- Carries the rotor of a direct-drive drone motor in its bearings.
- Datum: the motor's foot, z up, mm.
- Two 6003 bearings (17 x 35 x 10) at z 4 to 14 and 30 to 40, with a spacer between the inner rings. The upper inner ring goes on tight; the lower one is bonded, so that no press force passes through its balls.
- The fixed housing ends at z 40, level with the upper bearing.
- The motor's bell rests at z 47, is 10 thick, and has a 17 mm bore and a 54 mm recess below. The blade clamp on top has a 17 mm bore too. Four M5 screws on a 40 mm circle, at 30, 150, 210 and 330°, come down through both.
- The magnets drive the bell directly.
- Loads: 555 N upward; 20 N m of bending, twice a turn; 2,300 rpm.
- Damp air with crop chemicals. 1,600 a year.

Torque goes from magnets to bell to blades and never enters this shaft. It has only lift and bending to carry. On 17 mm, 20 N m gives 41 MPa, which pre-hardened 42CrMo4 stands for endless turns.

I turn it in one piece with a flange 52 mm across and 6 mm thick, which takes the four M5 threads. The flange has to clear the fixed housing, so a 22 mm shoulder, 1 mm high, touches only the upper bearing's inner ring.

The upper seat is 17.01 mm, for a press fit. Below it the shaft drops to 16.97 mm, so the lower ring slides on for bonding. A circlip groove under that ring takes the lift.

Above the flange a 16.96 mm pilot runs to z 61. It centres the bell, then the blade clamp. Both seats and the shoulder are turned in one chucking, so they run true together. Nickel keeps off rust.

The model, in build123d:

```python
"""Motor shaft."""

import functools
import math
from collections import namedtuple
from build123d import *

Z = Vector(0, 0, 1)
PITCH = {3: 0.5, 4: 0.7, 5: 0.8, 6: 1, 8: 1.25}  # ISO coarse threads
FINE_PITCH = 1.5
LEAD_IN = 0.5
STATOR_Z = (18, 40)
BELL_Z = (15, 54, 56, 57)
BELL_CEILING = 47
SHAFT_D = 17
BEARING_W = 10
BEARING_Z = (4, 30)
BEARING_PRESS = 0.02
BEARING_SLIP = 0.03
CIRCLIP_GROOVE = 16.2
CIRCLIP_W = 1.1
SHAFT_FLANGE = 52
HUB_SCREWS = [(40, angle) for angle in (30, 150, 210, 330)]
GLAND_LEAD = 1.5
Bore = namedtuple("Bore", "at along d depth kind blind", defaults=("drill", False))  # kind: drill, tap, ream, gland for an O-ring, or lead for a chamfer alone


def sin(degrees):
    return math.sin(math.radians(degrees))


def cos(degrees):
    return math.cos(math.radians(degrees))


def tan(degrees):
    return math.tan(math.radians(degrees))


def polar(radius, degrees):
    return Vector(radius * cos(degrees), radius * sin(degrees))


def place(origin, z=Z, x=None):
    return Plane(Vector(origin), x_dir=x, z_dir=Vector(z)).location


def pitch_of(d):
    return PITCH.get(d, FINE_PITCH)


def cut(bores):
    """Cuts holes in the open part. A blind thread is drilled three pitches deeper, and ends in the drill's point."""
    tools = []
    for b in bores:
        r, end = b.d / 2, b.depth
        chamfered = [(r + LEAD_IN, 0), (r, LEAD_IN)]
        half = [(0, 0), *{"ream": chamfered, "lead": chamfered, "gland": [(r + GLAND_LEAD * tan(30), 0), (r, GLAND_LEAD)]}.get(b.kind, [(r, 0)])]
        half += [(r, end)] * (b.kind != "lead")
        if b.blind and b.kind == "tap":
            r, end = r - pitch_of(b.d) / 2, end + 3 * pitch_of(b.d)
            half += [(r, b.depth), (r, end)]
        half.append((0, end + b.blind * r / tan(59)))
        tools.append(place(b.at, b.along) * Solid.revolve(Face(Wire.make_polygon([(u, 0, v) for u, v in half])), 360, Axis.Z))
    add(tools, mode=Mode.SUBTRACT)


def elbow(a, b, c, radius):
    """Start, middle and end of the arc that rounds the corner b."""
    u, v = (b - a).normalized(), (c - b).normalized()
    half = u.get_angle(v) / 2
    return b - u * radius * tan(half), b + (v - u).normalized() * radius * (1 / cos(half) - 1), b + v * radius * tan(half)


def rounded_line(points, radii, closed=False):
    """Straights through the points, with an arc at each one that has a radius."""
    turns = [elbow(points[k - 1], p, points[(k + 1) % len(points)], r) if r else (p,) for k, (p, r) in enumerate(zip(points, radii))]
    edges = []
    for turn, following in zip(turns, turns[1:] + turns[:1] * closed):
        edges += [Edge.make_three_point_arc(*turn)] if len(turn) > 1 else []
        edges += [Edge.make_line(turn[-1], following[0])] if (turn[-1] - following[0]).length > 1e-6 else []
    return Wire(edges)


def outline(corners):
    """A face from corners (x, y) or (x, y, radius)."""
    corners = [(*c, 0) for c in corners]
    if sum(a[0] * b[1] - a[1] * b[0] for a, b in zip(corners, corners[1:] + corners[:1])) < 0:
        corners.reverse()
    return Face(rounded_line([Vector(*c[:2]) for c in corners], [c[2] for c in corners], True))


def spun(profile, mode=Mode.ADD):
    """Revolves a half section of (radius, z) about Z."""
    revolve(Plane.XZ * outline(profile), Axis.Z, mode=mode)


def turned(profile, bores=()):
    with BuildPart() as part:
        spun(profile)
        if bores:
            cut(bores)
    return part.part


def shaft_profile():
    r, low, shoulder, top = (SHAFT_D + BEARING_PRESS / 2) / 2, BEARING_Z[0], BEARING_Z[1] + BEARING_W, BELL_Z[3] + 4
    slip = (SHAFT_D - BEARING_SLIP) / 2
    return [(0, top), (r - 1, top), (r - 0.025, top - 1), (r - 0.025, BELL_CEILING), (SHAFT_FLANGE / 2, BELL_CEILING), (SHAFT_FLANGE / 2, shoulder + 1), (r + 2.5, shoulder + 1), (r + 2.5, shoulder), (r, shoulder),
            (r, BEARING_Z[1]), (slip, BEARING_Z[1] - 2), (slip, low), (CIRCLIP_GROOVE / 2, low), (CIRCLIP_GROOVE / 2, low - CIRCLIP_W), (slip, low - CIRCLIP_W), (slip, 1), (slip - LEAD_IN, LEAD_IN), (0, LEAD_IN)]


HUB_SPOTS = [polar(pcd / 2, angle) for pcd, angle in HUB_SCREWS]
SHAFT_HOLES = [Bore(at + Z * BELL_CEILING, -Z, 5, BELL_CEILING - STATOR_Z[1] - 1, "tap") for at in HUB_SPOTS]


@functools.cache
def make_motor_shaft():
    return turned(shaft_profile(), SHAFT_HOLES)


result = make_motor_shaft()
```
